A mapping drone carries a mirrorless camera, lens down, under a flat plate. This part joins them. Origin at the camera's tripod socket; z up, y into the camera from its base, mm.

- Camera base: the plane y 0, with a 1/4-20 UNC socket at the origin. The body spans x −42 to 78 and y 0 to 67; its back faces up at z 17.
- Screen on that back: x −35 to 49, y 2 to 48, 2.5 thick. Nothing may touch it.
- Eyecup: x −40 to −10, y 49 to 67, up to z 27.
- Plate: underside at z 46, 1.52 thick, with holes for 2.9 x 9.5 tapping screws at x −8 and 44, y 6 and 42.
- The camera must not turn on its screw, and must go back in the same place each time.
- Load: 0.5 kg at 3 g, or 15 N, acting at y 31.
- 80 a year.

One screw holds the camera but can't stop it from turning, so the bracket adds two stops. They bear on the camera's back, 90.5 mm apart, one on each side of the screen and at least 1 mm clear of it.

The screw passes a slot 1.6 mm longer than it is wide. The camera is pushed up against the stops and then tightened, so it returns to the same place within 0.5 mm.

A tongue 22 mm wide and 6 thick runs down the camera's base from a flange under the plate. The load bends it by 15 N x 34 mm, and its 91 mm³ beside the screw's slot brings that to 5.6 MPa, low for PA12. A thin web carries the far stop, which lies beyond the flange.

The flange is an open frame, 68 x 54 mm and 8 deep. Two ribs stiffen it and give the screws depth; they end 3.5 mm above the screen. Printing makes all this in one piece, with no tool for 80 a year.

The model, in FreeCAD:

```python
"""Camera bracket. Its origin is the camera's tripod socket. Two stops bear on the camera's body, one each side of the screen, so that it can't turn on its screw."""

import FreeCAD as App
import Part
from FreeCAD import Vector

PILOT = 2.3
CRADLE_Z = 222
TRIPOD = (-7, -28, 176)  # the camera's 1/4-20 socket in the drone's frame, in which CRADLE_Z and BRACKET_SCREWS are given too
TONGUE_T, BRACKET_W, BRACKET_H = 6, 22, 8
STOP_XS, STOP_W, SCREEN_GAP = (-38, 52.5), 4, 6
BRACKET_SCREWS = [(x, y) for x in (-15, 37) for y in (-22, 14)]
CAMERA = (120, 67, 28)
CAMERA_FRONT = -11


def rounded_box(x, y, z, width, length, height, radius):
    """A box with rounded upright edges, centred on x, y and standing on z."""
    box = Part.makeBox(width, length, height, Vector(x - width / 2, y - length / 2, z))
    return box.makeFillet(radius, [e for e in box.Edges if e.BoundBox.ZLength > height / 2])


top, back = CRADLE_Z - TRIPOD[2], CAMERA_FRONT + CAMERA[2]
holes = [(x - TRIPOD[0], y - TRIPOD[1]) for x, y in BRACKET_SCREWS]

plate = rounded_box(20.5, 21, top - BRACKET_H, 68, 54, BRACKET_H, 3)
plate = plate.cut(rounded_box(18, 24, top - BRACKET_H, 38, 30, BRACKET_H, 5))

tongue = Part.makeBox(BRACKET_W, TONGUE_T, top + 11, Vector(-BRACKET_W / 2, -TONGUE_T, -12))
tongue = tongue.makeFillet(3, [e for e in tongue.Edges
                               if e.CenterOfMass.z < -11.9 and abs(e.CenterOfMass.x) > BRACKET_W / 2 - 0.1])

# web on the camera's underside
outline = [(-10, 12), (-10, top - 1), (-13, top - 1), (STOP_XS[0] - STOP_W / 2, back + 4), (STOP_XS[0] - STOP_W / 2, 12)]
points = [Vector(x, 0, z) for x, z in outline]
web = Part.Face(Part.makePolygon(points + points[:1])).extrude(Vector(0, -3, 0))

stops = [Part.makeBox(STOP_W, 11, height, Vector(x - STOP_W / 2, -3, back))
         for x, height in zip(STOP_XS, (4, top - back - 1))]

# ribs, well clear of the screen
ribs = [rounded_box(x, 24, back + SCREEN_GAP, 8, 44, top - back - SCREEN_GAP - 1, 2) for x, _ in holes[::2]]

bracket = plate.multiFuse([tongue, web] + stops + ribs).removeSplitter()

for x, y in holes:
    bracket = bracket.cut(Part.makeCylinder(PILOT / 2, 10, Vector(x, y, top - 10)))

# a slot, so that the camera is pushed on to its stops and then tightened
r, s = 6.8 / 2, 1.6 / 2
slot = Part.Wire([
    Part.Arc(Vector(r, 0, s), Vector(0, 0, s + r), Vector(-r, 0, s)).toShape(),
    Part.LineSegment(Vector(-r, 0, s), Vector(-r, 0, -s)).toShape(),
    Part.Arc(Vector(-r, 0, -s), Vector(0, 0, -s - r), Vector(r, 0, -s)).toShape(),
    Part.LineSegment(Vector(r, 0, -s), Vector(r, 0, s)).toShape(),
])
bracket = bracket.cut(Part.Face(slot).extrude(Vector(0, -TONGUE_T, 0)))

result = bracket.removeSplitter()
Part.show(result)
```
